Please design the top cover of a round floor robot, 200,000 a year. It is what people see, and it takes the knocks against furniture. Radii are from the robot's axis, heights from the floor, angles from its right side; the front is at 270°.

- Pillars: radius 75 at 30°, 150° and 270°, seats at 45, each inside a collar 5.7 wide, 1.2 high. Tapping screws 2.6 × 8 rise through 1.6 mm.
- Base lip: radius 112.2, up to 16, notched 10.7 wide at 90°, 210° and 330°.
- Accent strips at those angles: 6.6 wide at the foot, 1.5 thick, faces through (84, 56.6), (103.4, 50.1), (111.4, 42.2), (112, 12); pegs 2.4 at radii 88 and 98.
- Central button: 24 across, face at 61, sinking 2.5; its 28 mm flange tops out at 56.7.
- Label: 99 across.
- Lamp: 3 across, front, height 13.
- Innards reach 55.3 at radius 68.

A hand leans with 100 N, 50 mm off centre. Limits: 260 across, 70 high.

A large visible cover that gets knocked, at this volume, is an ABS injection moulding. I make it 230 across, with the rim 10 above the floor. The top is 2 mm thick. The skirt is 2.4, so 1.6 remains under its 51 flutes, which are 0.8 deep.

The skirt leans 0.6 mm over its 31 mm height for draft. Flutes and strip channels open upward, so the mould needs no slides. The channels end on a sill 2 mm above the rim, which leaves the rim's band unbroken. Behind each channel the wall steps inward to keep 1.6 mm, and these steps enter the base's notches and set the shell's angle.

Three gusseted bosses, 5.5 across, stand on the pillars. A 100 N push midway between two of them falls 13 mm outside their line: 56 N on each, 12 N pull on the third screw.

The button's hole is 24.8 across. A collar lengthens it to 3 mm, so the sunk button stays guided. The flat top seats the label, and a 6 mm notch shows the lamp.

The part in CadQuery (millimetres):

```python
"""Shell."""

from math import radians, tan
import cadquery as cq

WALL = 1.6
RIB = 1.2
DRAFT = 0.6
LEAD_IN = 0.3
PLAY = 0.2
SCREW_L = 8
PILOT_D = 2.1
BOSS_D = 5.5
PEG_D = 2.4
SHELL_WALL = 2
SEAT, CROWN, SHOULDER, SKIRT, RIM = (50.5, 60), (84, 57.2), (104, 50.8), (114.4, 41), (115, 10)
CROWN_BULGE, SHOULDER_BULGE, CREASE_R = 0.3, 0.3, 2
FLUTES, FLUTE_W, FLUTE_DEPTH, FLUTE_Z = 54, 6.2, 0.8, 14
SKIRT_WALL = FLUTE_DEPTH + WALL
STRIP_ANGLES, CHANNEL_W, STRIP_T, SILL_Z = (90, 210, 330), 6.9, 1.5, 12
STRIP_FACE = [(CROWN[0], 56.6), (103.4, 50.1), (111.4, 42.2), (112, RIM[1])]
STRIP_PEGS = [(88, 50.6), (98, 47.2)]  # radius, and height of the staked head
PILLAR_R, PILLAR_ANGLES, DIMPLE_D, DIMPLE_DEPTH = 75, (30, 150, 270), 3.4, 0.3
PILLAR_Z = 45  # where the base's pillars meet the shell's bosses
BUTTON_D, BUTTON_TOP = 24, 61
BUTTON_FLANGE_D = 28
BUTTON_GAP = 0.4
BUTTON_TRAVEL = 2.5
NOTCH_W = 6
NOTCH_TOP = 15.5
MOTOR_H = 15
MOTOR_Z = 43.8
CASE_ROOF = MOTOR_Z + MOTOR_H / 2 + 0.1
CASE_TOP = CASE_ROOF + WALL


def around(angles, body, radius=0):
    """Copies of a body about the z axis, each with its x pointing outward."""
    body = body.translate((radius, 0, 0))
    copies = [body.rotate((0, 0, 0), (0, 0, 1), angle).val() for angle in angles]
    return cq.Workplane(obj=cq.Compound.makeCompound(copies))


def post(d, start, end, draft=DRAFT):
    """A round post or hole, d across at height start, that grows by its draft toward end (or shrinks, if that is negative)."""
    height = abs(end - start)
    foot, direction = cq.Vector(0, 0, start), cq.Vector(0, 0, end - start)
    if draft:
        body = cq.Solid.makeCone(d / 2, d / 2 + height * tan(radians(draft)), height, foot, direction)
    else:
        body = cq.Solid.makeCylinder(d / 2, height, foot, direction)
    return cq.Workplane(obj=body)


def block(width, length, start, end, draft=DRAFT):
    """Like post, with a rectangle."""
    height = abs(end - start)
    grow = height * tan(radians(draft))
    wide_end = cq.Plane(origin=(0, 0, end), xDir=(1, 0, 0), normal=(0, 0, start - end))
    return cq.Workplane(wide_end).rect(width + 2 * grow, length + 2 * grow).extrude(height, taper=draft)


def rib(start, end, top, root, thickness=RIB):
    """A drafted rib along x."""
    return block(abs(end - start), thickness, top, root).translate(((start + end) / 2, 0, 0))


def bore(d, mouth, end, draft=0):
    """A hole with a lead-in at its mouth."""
    lead_in_end = mouth + (1 if end > mouth else -1) * (LEAD_IN + 0.1)
    return post(d, mouth, end, -draft).union(post(d + 2 * LEAD_IN, mouth, lead_in_end, -45))


def pilot(mouth, end):
    """The hole for a tapping screw, which has its size half way down the thread."""
    return bore(PILOT_D + (SCREW_L - WALL) * tan(radians(DRAFT)), mouth, end, DRAFT)


def dimple():
    """A shallow round hollow in the face z = 0."""
    radius = (DIMPLE_D**2 / 4 + DIMPLE_DEPTH**2) / (2 * DIMPLE_DEPTH)
    return cq.Workplane("XZ", origin=(0, 0, radius - DIMPLE_DEPTH)).sphere(radius)


def inward(line, depths):
    """A line of (radius, height), running outward and down, with each stretch moved toward the inside by its depth."""
    points = [cq.Vector(*p) for p in line]
    normals = [cq.Vector((b - a).y, -(b - a).x).normalized() for a, b in zip(points, points[1:])]
    moved = [points[0] + cq.Vector(0, depths[0] / normals[0].y)]
    for point, m, n, u, v in zip(points[1:], normals, normals[1:], depths, depths[1:]):
        moved.append(point + cq.Vector(u * n.y - v * m.y, v * m.x - u * n.x) * (1 / m.cross(n).z))
    moved.append(points[-1] + cq.Vector(depths[-1] / normals[-1].x, 0))
    return [(p.x, p.y) for p in moved]


def ending(line, height):
    """A line of (radius, height) whose last stretch stops at that height."""
    (r0, z0), (r1, z1) = line[-2:]
    return [*line[:-1], (r0 + (r1 - r0) * (height - z0) / (z1 - z0), height)]


SHELL_OUTSIDE = [(0, SEAT[1]), SEAT, CROWN, SHOULDER, SKIRT, RIM]
SHELL_INSIDE = inward(SHELL_OUTSIDE, [SHELL_WALL] * 4 + [SKIRT_WALL])
SHELL_MIDDLE = inward(SHELL_OUTSIDE, [SHELL_WALL / 2] * 4 + [SKIRT_WALL - 0.6])
CHANNEL_FLOOR = inward(STRIP_FACE, [STRIP_T] * 3)
CHANNEL_BACK = inward(STRIP_FACE, [STRIP_T + WALL] * 3)
BUTTON_FLANGE_TOP = CASE_TOP + BUTTON_TRAVEL + RIB - BUTTON_TOP  # from the button's face


def band(outline, width):
    """A radial band of that outline; it is so wide at the rim, and its flanks have draft."""
    top = BUTTON_TOP + 5
    body = cq.Workplane("XZ").polyline(outline).close().extrude(width, both=True)
    return body.intersect(block(4 * RIM[0], width, RIM[1], top))


def channel():
    """The room that a strip's channel takes from the shell. It ends on a sill, so that the rim's band runs on unbroken."""
    return band([*ending(CHANNEL_FLOOR, SILL_Z), (RIM[0] + 2, SILL_Z), (RIM[0] + 2, BUTTON_TOP), (CROWN[0], BUTTON_TOP)], CHANNEL_W)


def flute():
    lean = (RIM[0] - SKIRT[0]) / (SKIRT[1] - RIM[1])
    floor = RIM[0] - FLUTE_DEPTH
    height = SEAT[1] - RIM[1]
    core = cq.Workplane(obj=cq.Solid.makeCone(floor, floor - lean * height, height, cq.Vector(0, 0, RIM[1])))
    body = block(8 * FLUTE_DEPTH, FLUTE_W, FLUTE_Z, SHOULDER[1]).translate((RIM[0], 0, 0))
    return body.cut(core.rotate((0, 0, 0), (0, 0, 1), 180))


def lamp_notch():
    return block(NOTCH_W, 6, NOTCH_TOP, RIM[1], 2).translate((0, -RIM[0] + 1, 0))


outline = (
    cq.Workplane("XY")
    .moveTo(*SHELL_OUTSIDE[0])
    .lineTo(*SEAT)
    .sagittaArc(CROWN, CROWN_BULGE)
    .sagittaArc(SHOULDER, SHOULDER_BULGE)
    .lineTo(*SKIRT)
    .lineTo(*RIM)
    .lineTo(*SHELL_INSIDE[5])
    .lineTo(*SHELL_INSIDE[4])
    .lineTo(*SHELL_INSIDE[3])
    .sagittaArc(SHELL_INSIDE[2], -SHOULDER_BULGE)
    .sagittaArc(SHELL_INSIDE[1], -CROWN_BULGE)
    .lineTo(*SHELL_INSIDE[0])
    .close()
)
section = cq.Sketch().face(outline.val())
for crease in (CROWN, SHOULDER, SHELL_INSIDE[3], SHELL_INSIDE[4]):
    section = section.reset().vertices(cq.selectors.NearestToPointSelector((*crease, 0))).fillet(CREASE_R)
shell = cq.Workplane("XZ").placeSketch(section.reset()).revolve(360, (0, 0, 0), (0, 1, 0))

flute_angles = [STRIP_ANGLES[0] + k * 360 / FLUTES for k in range(FLUTES) if k % (FLUTES // len(STRIP_ANGLES))]
shell = shell.cut(around(flute_angles, flute()))

# Channels for the strips: the wall steps inward behind each.
start = CROWN[0] - WALL
housing = band(
    [(start + 0.3, CHANNEL_BACK[0][1]), *CHANNEL_BACK, *SHELL_MIDDLE[:1:-1], (start, SHELL_MIDDLE[2][1])],
    CHANNEL_W + 2 * WALL,
)
for radius, height in STRIP_PEGS:
    housing = housing.union(post(BOSS_D, height, height + 2.6, 1).translate((radius, 0, 0)))
shell = shell.union(around(STRIP_ANGLES, housing)).cut(around(STRIP_ANGLES, channel()))
for radius, height in STRIP_PEGS:
    shell = shell.cut(around(STRIP_ANGLES, post(PEG_D + PLAY, height, SEAT[1]), radius))

# Screw bosses with their gussets, and the dimples over them.
over_boss = SEAT[1] + (CROWN[1] - SEAT[1]) * (PILLAR_R - SEAT[0]) / (CROWN[0] - SEAT[0]) + 0.8 * CROWN_BULGE
gusset = rib(-BOSS_D, BOSS_D, PILLAR_Z + 6, over_boss - 1.4, 1)
boss = (
    post(BOSS_D, PILLAR_Z, over_boss - 1)
    .union(gusset)
    .union(gusset.rotate((0, 0, 0), (0, 0, 1), 90))
)
shell = (
    shell.union(around(PILLAR_ANGLES, boss, PILLAR_R))
    .cut(around(PILLAR_ANGLES, pilot(PILLAR_Z, over_boss - SHELL_WALL - 0.5), PILLAR_R))
    .cut(around(PILLAR_ANGLES, dimple().translate((0, 0, over_boss)), PILLAR_R))
)

# A collar lengthens the button's hole, so that the cap stays in it at full travel.
collar_foot = BUTTON_TOP + BUTTON_FLANGE_TOP + LEAD_IN
shell = (
    shell.union(post(BUTTON_FLANGE_D - 0.6, collar_foot, SEAT[1] - SHELL_WALL, 3))
    .cut(bore(BUTTON_D + 2 * BUTTON_GAP, collar_foot, SEAT[1]))
    .cut(lamp_notch())
)

result = shell
```
